- Carries a track frame beside a robot's hull; four of them hold each frame.
- Hull side: steel plate 10 mm thick with a 30.3 mm hole for this piece. The hull must hold an explosion, so no passage may lead through.
- Track frame: its inner plate lies flat against the piece's end, 68 mm from the hull's outer face. An M12 screw comes through the frame on the piece's axis and reaches 26 mm past that plate.
- Worst load, in a skid turn with payload, at the outer end: 1.05 kN up, 0.74 kN along the axis and 240 Nm of bending.
- Mud, water and grit; 800 a year.

Bending decides this piece. At the hull it grows to 240 + 1.05 × 68 = 311 Nm. A solid 50 mm bar has a section modulus of 12,270 mm³, so the root sees 25 MPa. The diameter is there for the joint at the other end: prying over a 25 mm radius asks about 9.6 kN of the M12 screw, where a 30 mm face would ask 16.

It is turned from S355, which welds to the hull without fuss. A 30 mm pilot, 8 mm long, centres it in the plate's hole. The 68 mm body stands on the plate with its shoulder, which sets the frame's distance.

The M12 thread is 30 mm deep, enough for the screw's 26. The drilled hole ends about 38 mm in, so some 30 mm of solid steel remains in front of the hull wall and no gas path opens.

The part in CadQuery (millimetres):

```python
"""Outrigger."""

from math import radians, tan
import cadquery as cq

PITCH = {12: 1.75}
DRILL_POINT = 118
TRACK_Y = 375
PLATE_IN = 29
PLATE_T = 8
PLATE_OUT = PLATE_IN + PLATE_T
HULL_Y = 270
HULL_SIDE_T = 10
OUTRIGGER_D, OUTRIGGER_PILOT, OUTRIGGER_L = 50, 30, TRACK_Y - PLATE_OUT - HULL_Y


def tap(size, depth, top, run_out=3):
    """Tool for a blind tapped hole on the axis, drilled some pitches deeper."""
    core, bottom = round(size - PITCH[size], 1) / 2, depth + run_out * PITCH[size]
    return (
        cq.Workplane("XZ", origin=(0, 0, top))
        .polyline([
            (0, 0),
            (size / 2, 0),
            (size / 2, -depth),
            (core, -depth),
            (core, -bottom),
            (0, -bottom - core / tan(radians(DRILL_POINT / 2))),
        ])
        .close()
        .revolve(360, (0, 0), (0, 1))
    )


edge = 0.5

pilot = (
    cq.Workplane("XY")
    .circle(OUTRIGGER_PILOT / 2)
    .extrude(2 - HULL_SIDE_T)
    .faces("<Z").edges().chamfer(edge)
)

stub = (
    cq.Workplane("XY")
    .circle(OUTRIGGER_D / 2)
    .extrude(OUTRIGGER_L)
    .edges("%CIRCLE").chamfer(edge)
    .union(pilot)
    .cut(tap(12, 30, OUTRIGGER_L))
)

result = stub
```
